Design the shaft that drives the belt of a linear axis: 200 a year, 2,000 rpm, 3.8 N m at peak, reversing. Positions run along the shaft from the belt's middle, plus toward the reduction.

- Bearings, 10 mm bore, from 26 to 35 on both sides.
- Belt pulley from −8.5 to +8.5, bore 11 H7, with only 2.4 mm of metal under its teeth. The belt pulls up to 750 N.
- A loose flange ring, 2 mm thick and bored 11.5, on the pulley's plus side; a sleeve bored 10.1 between pulley and minus bearing.
- Reduction pulley, bore 10 with a keyway for a 3 × 3 × 25 key. Its hub bears on the plus bearing, its outer face is at 66.5, and an M4 screw with a disc holds it on.
- On the minus side the housing ends at 39, and customers fit an 8 mm coupling outside it.

The pulley has no room for a keyway, so it is pressed on: its seat is ground to 11.04 mm for the 11 H7 bore, with a 1.5 mm taper to start it. The seat runs on under the ring to a 14 mm collar from 10.5 to 26. That collar stops ring and pulley on one side and the plus bearing on the other.

Everything for the belt goes on from the minus end, so that end steps down: 10.01 mm for sleeve and bearing, then an 8 mm stub to −58, which leaves 19 mm outside the housing.

The plus end is 9.98 mm, so the reduction pulley slides on. It stops at 66, half a millimetre inside the pulley's face, so the disc clamps the pulley and not the shaft. Both ends are tapped M4.

Turned C45 is ample: 750 N midway between bearings 61 mm apart bends the pulley seat to about 87 MPa. The three seats are ground in one holding, so they run true.

CAD program (CadQuery, mm):

```python
"""Drive shaft."""

import cadquery as cq

PITCH = {2: 0.4, 2.5: 0.45, 3: 0.5, 4: 0.7, 5: 0.8, 6: 1}
LEAD_IN, SEAT_LEAD_IN = 0.3, 0.5
RAIL_W = 78
BEARING_BORE = 10
BEARING_W = 9
BEARING_Y = 35
PULLEY_W, PULLEY_BORE, PULLEY_GRIP = 17, 11, 0.04  # bore H7, seat ground to js6 about its size
SPACER_D = 14
RIM_T = 2
STUB_D, STUB_END, STUB_SHOULDER, STUB_THREAD = 8, 58, 36.5, 8
SEAT_D, NECK_D, PULLEY_SEAT_D = BEARING_BORE + 0.01, BEARING_BORE - 0.02, PULLEY_BORE + PULLEY_GRIP  # seats m5 for the 6200 bearings
PULLEY_SEAT, PRESS_LEAD_IN, SHOULDERS = -PULLEY_W / 2, 1.5, (PULLEY_W / 2 + RIM_T, BEARING_Y - BEARING_W)
LARGE_KEY = (3, 25, 1.8, 1.4)
LARGE_KEY_Y = 51
BRACKET_T = 2.5
MOTOR_Y = RAIL_W / 2 - BRACKET_T
MOTOR_SHAFT_L = 30
STAGE_END = MOTOR_Y + MOTOR_SHAFT_L  # outer face of the reduction's pulleys
DRIVE_END = STAGE_END - 0.5


def turned(profile):
    """A solid of revolution about z from corners (radius, z)."""
    return cq.Workplane("XZ").polyline(profile).close().revolve(360, (0, 0, 0), (0, 1, 0))


def blind_hole(d, depth, core, drilled):
    """A hole along -z: d across to its depth, then the drill's size and point."""
    return turned([(0, 0), (d / 2, 0), (d / 2, -depth), (core / 2, -depth), (core / 2, -drilled), (0, -drilled - 0.3 * core)])


def tapped_hole(d, depth, drilled):
    return blind_hole(d, depth, d - PITCH[d], drilled)


def key_seat(key, shaft_d, at):
    width, length, depth, _ = key
    return (
        cq.Workplane("YZ")
        .workplane(offset=shaft_d / 2 - depth)
        .center(0, at)
        .slot2D(length, width, 90)
        .extrude(width)
    )


def shaft_middle():
    """Corners between the bearing seats: the pulley's seat, and the collar that stops pulley, spacer and both bearings."""
    seat, press, collar = SEAT_D / 2, PULLEY_SEAT_D / 2, SPACER_D / 2
    return [(seat, PULLEY_SEAT), (press, PULLEY_SEAT + PRESS_LEAD_IN), (press, SHOULDERS[0]), (collar, SHOULDERS[0]), (collar, SHOULDERS[1]), (seat, SHOULDERS[1])]


stub, seat, neck = STUB_D / 2, SEAT_D / 2, NECK_D / 2
end_hole = tapped_hole(4, STUB_THREAD, STUB_THREAD + 2)
shaft = (
    turned([(0, -STUB_END), (stub, -STUB_END), (stub, -STUB_SHOULDER), (seat - LEAD_IN, -STUB_SHOULDER), (seat, LEAD_IN - STUB_SHOULDER), *shaft_middle(),
            (seat, BEARING_Y - LEAD_IN), (neck, BEARING_Y), (neck, DRIVE_END), (0, DRIVE_END)])
    .faces("<Z or >Z")
    .edges()
    .chamfer(SEAT_LEAD_IN)
    .cut(key_seat(LARGE_KEY, BEARING_BORE, LARGE_KEY_Y))
    .cut(end_hole.rotate((0, 0, 0), (1, 0, 0), 180).translate((0, 0, -STUB_END)))
    .cut(end_hole.translate((0, 0, DRIVE_END)))
)

result = shaft
```
